An electrical lead must cross the water-filled rear of a scrubber's HDPE solution tank and stay dry. Design the passage for it. The two tank walls are 6 mm thick. At this height their outer faces are about 77 mm apart, and the rear one leans 4°.

The cable is 4 mm in diameter and comes in from the rear, where there is free space behind the wall. At the front, a spring contact with a ribbed stem, 8.24 mm over the ribs, pushes 24 mm into the passage and must hold by friction at any depth, since it is set to suit each lid. Nothing may stand out of the front face. The joint to both walls has to be watertight against detergent solution for the life of the tank. 400 needed yearly.

A plain tube is enough, and HDPE is the material that can be welded to an HDPE tank, so both ends can be sealed without gaskets. It is sawn from stock tube.

The bore is 8 mm. The stem's ribs are 0.24 mm larger and grip wherever the contact is set, and the 4 mm cable passes easily. The outside is 14 mm, which gives a 3 mm wall to weld to.

The tube is 84 mm long. Flush with the front face, it stands about 7 mm out of the leaning rear wall, where there is room for a weld bead all round.

The front joint is not yet watertight as drawn: the tank's hole is still plain, so there would be no groove for a weld, and a bead on the face would stand out. So I ask the tank's designer to have the hole in the front wall countersunk at 90° to 20 mm across, before the tube goes in. That gives a groove 3 mm wide and 3 mm deep round the tube, and leaves 3 mm of the wall behind it. The groove is filled with HDPE weld, with an 8 mm pin in the bore to keep it open, and trimmed flush.

CAD program (FreeCAD, mm):

```python
"""Lead sleeve."""

import FreeCAD as App
import Part
from FreeCAD import Vector

SLEEVE_D = 14
SLEEVE_L = 84
SLEEVE_PIPE = (SLEEVE_D, 8, -SLEEVE_L, 0)  # the front end is flush, and its weld needs a 90 degree countersink, 20 across, in the tank's wall


def pipe(outside, bore, start, end):
    length = end - start
    return Part.makeCylinder(outside / 2, length).cut(Part.makeCylinder(bore / 2, length))


def make_lead_sleeve():
    return pipe(*SLEEVE_PIPE)


result = make_lead_sleeve()
Part.show(result)
```
